A pair of these joins the boom's sliding tube to its nose; 240 a year. Places are along and above the boom's shoulder pin.

The tube is 90 wide and 120 high, its axis 220 above, and it ends at 1,790. A 25 pin for the telescope cylinder crosses it at 1,665, 220. The nose's cheeks, 15 thick, lie on your outer faces from about 2,055 on. The nose's rocker turns between them at 2,110, 40, and needs 33 round it.

The tilt cylinder sits between the plates. Its 25 mm trunnions are solid with the barrel, 130 over their ends, and lie at 1,620, 355. It pulls with 47 kN toward 2,260, 273, and pushes with up to 42. It goes in after the plates are welded, and its bearings must be replaceable.

A 300 kg pane hangs 930 ahead of the tube's end, and can also be 506 to one side. A floor and a roof will close the gap between the plates.

The trunnions are longer than the gap, so the cylinder can't be threaded in sideways. Each plate gets an ear with a 26 wide slot, open at the top. The cylinder drops in, and a flanged bush slides over each trunnion from outside into a 35 seat. Three M6 threads round the seat hold the flange, which also ties the slot's two horns.

The plate is lowest just past the tube's end, 120 high. The pane gives 2.7 kN m there, and the cylinder, pushing 120 above the plate's middle, adds at most 5.0. Two plates 15 thick see 7.7 kN m / 72,000 mm³ = 107 MPa, and 12 of tension, fine for S355.

From 1,575 the plate laps the tube by 215 for a long weld, then droops toward the nose and passes above the rocker's pivot. The pin's 25 bore is reamed and the seat bored in line after welding. An M12 thread at 2,120, 236 takes a bolt through the nose's cheek, and an M8 one at 1,608, 262 a hose clip on one plate and the post of a sensor's wire on the other.

CAD program (CadQuery, mm):

```python
"""Neck plate. Laps the inner tube and droops to the nose; the tilt cylinder's trunnion drops into the slot of its ear."""

from math import asin, atan2, cos, degrees, dist, radians, sin
import cadquery as cq

BOOM_AXIS = 220
TELE_EYE = (1665, BOOM_AXIS)
PIN = 25
NECK_T = 15
TRUNNION = (1620, 355)
TRUNNION_EAR = 42
TRUNNION_SEAT = 35
TRUNNION_PCD = 54
NECK_CLIP = (1608, 262)
NOSE_BOLT = (2120, 236)


def polar(radius, angle, about=(0, 0)):
    return about[0] + radius * cos(radians(angle)), about[1] + radius * sin(radians(angle))


def bearing_to(a, b):
    """The heading from a to b, in degrees."""
    return degrees(atan2(b[1] - a[1], b[0] - a[0]))


def ring(diameter, count, start=0):
    return [polar(diameter / 2, start + k * 360 / count) for k in range(count)]


def shifted(origin, points):
    return [(origin[0] + x, origin[1] + y) for x, y in points]


TRUNNION_SCREWS = ring(TRUNNION_PCD, 3, 270)


def belted(*wheels):
    """An outline like a belt laid counter-clockwise round circles (x, y, radius); a negative radius is a hollow."""
    spans = []
    for a, b in zip(wheels, (*wheels[1:], wheels[0])):
        heading = bearing_to(a, b) + degrees(asin((a[2] - b[2]) / dist(a[:2], b[:2])))
        spans.append((polar(a[2], heading - 90, a), polar(b[2], heading - 90, b)))
    outline = cq.Workplane("XY").moveTo(*spans[0][0])
    for (_, end), following in zip(spans, (*spans[1:], spans[0])):
        outline = outline.lineTo(*end).tangentArcPoint(following[0], relative=False)
    return outline.close()


seat = TRUNNION_SEAT

plate = (
    belted((1585, 174, 10), (1750, 100, -60), (2072, 108, 8), (2145, 150, 10), (*NOSE_BOLT, 22), (2040, 308, -60), (1730, 340, -60), (*TRUNNION, TRUNNION_EAR), (1585, 280, 10))
    .extrude(NECK_T)
    .faces(">Z").workplane(origin=(0, 0, 0))
    .pushPoints([TRUNNION]).hole(seat)
    .pushPoints(shifted(TRUNNION, TRUNNION_SCREWS)).hole(6)
    .pushPoints([TELE_EYE]).hole(PIN)
    .pushPoints([NECK_CLIP]).hole(8)
    .pushPoints([NOSE_BOLT]).hole(12)
    .pushPoints([(TRUNNION[0], TRUNNION[1] + TRUNNION_EAR)])
    .rect(PIN + 1, 2 * TRUNNION_EAR)
    .cutThruAll()
)

result = plate
```
